This cup holds a wearer's upper-arm stump, in a 2 mm liner, inside the outer frame of a prosthetic arm, and must lift out yet keep sweat from a circuit board below it; ten a year. Heights count from a ledge of 66 mm bore in the frame, above which a 70 mm bore runs to 5.5; from 74 to 96 the frame has an oval opening of 75.6 by 91 mm, its narrow axis at 14°, with notches 16.3 mm wide, from a floor at 77.7 up and out to a radius of 41.5 at 20° and 200°, where M3 screws enter at 87. The stump is 67 by 82 mm and ends at 7, electrode contacts of 4 mm come through at 46.5 and 59.5 with a 3 mm one between them, at -99, -84, -69, -54, 90 and 118°, and the arm loads the cup with up to 20 N m of bending and 10 N m of twist.

I let the cup bear at two places far apart, round its brim and on a foot at the bottom. With about 80 mm between them, 20 N m is about 250 N at each, and the wall between can be 2 mm. It thins to about 1.1 mm where the cup closes in above the foot, but 250 N stresses it there by only about 2 MPa. Sintered nylon allows the oval, the foot and the flared brim in one piece, and each wearer's shape can be printed without a tool.

The foot is a closed disc of 69.8 mm in the 70 mm bore. A groove round it takes a 66 by 2 mm O-ring, so the cup's own bottom is the roof over the board. But sintering is true only to about 0.3 mm at this size, more than the foot's 0.2 mm of play, so straight from the printer it could jam or the ring could leak. Foot and groove are therefore printed 1 mm larger in diameter, then turned to 0.2 and 3.2 mm less than the frame's bore as measured, and the ring is greased. The program builds both forms: `printed` has this extra 1 mm, and `result` is the turned cup. Two ribs, 16 mm wide, fit the notches and take the twist at about 130 N each. They also thicken the wall to 4.6 mm where screw posts come through from inside, with their heads sunk flush under the liner. The ribs' faces stand at a radius of 41.2 mm, 0.3 mm short of the notches' floors, because right on the floors a sintered cup could jam. The electrode holes are 1 mm larger than the contacts, so the cup can shift a little without pushing on them.

The model, in CadQuery:

```python
"""Inner socket. Its foot takes the arm's moment together with the brim, and roofs the circuit board. Two opposite ribs key it, and give its posts 4.6 mm of wall.
Heights here count from the arm's elbow: the frame's ledge lies at z = 188, and the cup's axis at x = -8. Angles count from X."""

from math import cos, pi, sin
import cadquery as cq

LEAD_IN = 0.3
PRINT_PLAY = 0.3
SOCKET_R = 50
SOCKET_X = -8
SOCKET_TOP = 284
INNER_T = 2
LIMB_TURN = 14
LIMB_OVAL = (37.5, 45.2)
LIMB_PARTS = [[(191, 12, 15), (196, 23, 28), (210, 33.6, 40.5), (230, *LIMB_OVAL)], [(230, *LIMB_OVAL), (SOCKET_TOP, *LIMB_OVAL)],
              [(SOCKET_TOP, *LIMB_OVAL), (SOCKET_TOP + 3, 38.2, 45.9), (SOCKET_TOP + 6, 40.4, 48.1)]]
REAR_ELECTRODES = (90, 118)
FOOT_D = 70
FOOT_Z = (188, 193.5)
FOOT_PLAY = 0.2
FOOT_NECK = [(60, 194.5), (66, 210)]
SEAL_GROOVE = (66.8, 2.5)
POST_D = 4
POST_HEAD = (9, 0.8)
POST_ANGLES = (20, 200)
POST_Z = 275
POST_SEAT_R = 36.6
LIMB_RIB = (16, 18, 6)
LIMB_RIB_R = 41.2  # the notches' floors lie PRINT_PLAY further out
REFERENCE_D = 3
CONTACT_PLAY = 1
FITTING_Z = 241
FITTING_ANGLES = (-99, -84, -69, -54)
ELECTRODE_D = 4
ELECTRODE_GAP = 13
ELECTRODE_ANGLES = FITTING_ANGLES + REAR_ELECTRODES  # four over the biceps, two over the triceps


def turn(body, angle):
    return body.rotate((0, 0, 0), (0, 0, 1), angle)


def oval(z, wide, deep, n=2.4):
    """A shell's outline across Z; n is 2 for an ellipse, more for a fuller one."""
    def reach(a):
        return (abs(cos(a)) ** n + abs(sin(a)) ** n) ** (-1 / n)
    turns = [2 * pi * (k + 0.5) / 32 for k in range(32)]
    spots = [cq.Vector(wide * reach(a) * cos(a), deep * reach(a) * sin(a), z) for a in turns]
    return cq.Wire.assembleEdges([cq.Edge.makeSpline(spots, periodic=True, parameters=list(range(33)))])


def limb_form(rows, wall=0):
    """A smooth solid through rows; with wall, the room inside."""
    floor = LIMB_PARTS[0][0][0]
    outlines = [oval(z + wall * (z == floor), wide - wall, deep - wall) for z, wide, deep in rows]
    return turn(cq.Workplane(obj=cq.Solid.makeLoft(outlines)), LIMB_TURN)


# The cup is built round its own axis, and moved to SOCKET_X at the end.
(low, high), (groove, wide) = FOOT_Z, SEAL_GROOVE
rim = (FOOT_D - FOOT_PLAY) / 2
under_seal, over_seal = (low + high) / 2 - wide / 2, (low + high) / 2 + wide / 2
cup = (
    cq.Workplane("XZ")
    .polyline([
        (0, high - 3), (rim - 4.5, high - 3), (rim - 4.5, low),
        (rim - LEAD_IN, low), (rim, low + LEAD_IN),
        (rim, under_seal), (groove / 2, under_seal), (groove / 2, over_seal), (rim, over_seal), (rim, high),
        *[(d / 2, z) for d, z in FOOT_NECK], (0, FOOT_NECK[-1][1]),
    ])
    .close()
    .revolve(360, (0, 0, 0), (0, 1, 0))
)

for rows in LIMB_PARTS:
    cup = cup.union(limb_form(rows))

rib_w, rib_h, rib_t = LIMB_RIB
rib = (
    cq.Workplane("XY")
    .box(rib_t, rib_w, rib_h, centered=(False, True, False))
    .translate((LIMB_RIB_R - rib_t, 0, SOCKET_TOP - rib_h))
)
for angle in POST_ANGLES:
    cup = cup.union(turn(rib, angle))

for rows in LIMB_PARTS:
    cup = cup.cut(limb_form(rows, INNER_T))

contacts = cq.Workplane("YZ", origin=(SOCKET_R - 11, 0, FITTING_Z))
electrodes = (
    contacts.pushPoints([(0, -ELECTRODE_GAP / 2), (0, ELECTRODE_GAP / 2)])
    .circle((ELECTRODE_D + CONTACT_PLAY) / 2)
    .extrude(12)
)
reference = cq.Workplane("YZ", origin=(SOCKET_R - 11, 0, FITTING_Z)).circle((REFERENCE_D + CONTACT_PLAY) / 2).extrude(12)
for angle in ELECTRODE_ANGLES:
    cup = cup.cut(turn(electrodes, angle)).cut(turn(reference, angle))

post = (
    cq.Workplane("YZ", origin=(POST_SEAT_R, 0, POST_Z))
    .circle((POST_D + PRINT_PLAY) / 2)
    .extrude(SOCKET_R - POST_SEAT_R)
)
head = (
    cq.Workplane("YZ", origin=(POST_SEAT_R - 3, 0, POST_Z))
    .circle((POST_HEAD[0] + PRINT_PLAY) / 2)
    .extrude(3)
)
for angle in POST_ANGLES:
    cup = cup.cut(turn(post, angle)).cut(turn(head, angle))  # the heads lie flush under the liner

result = cup.translate((SOCKET_X, 0, 0))
```
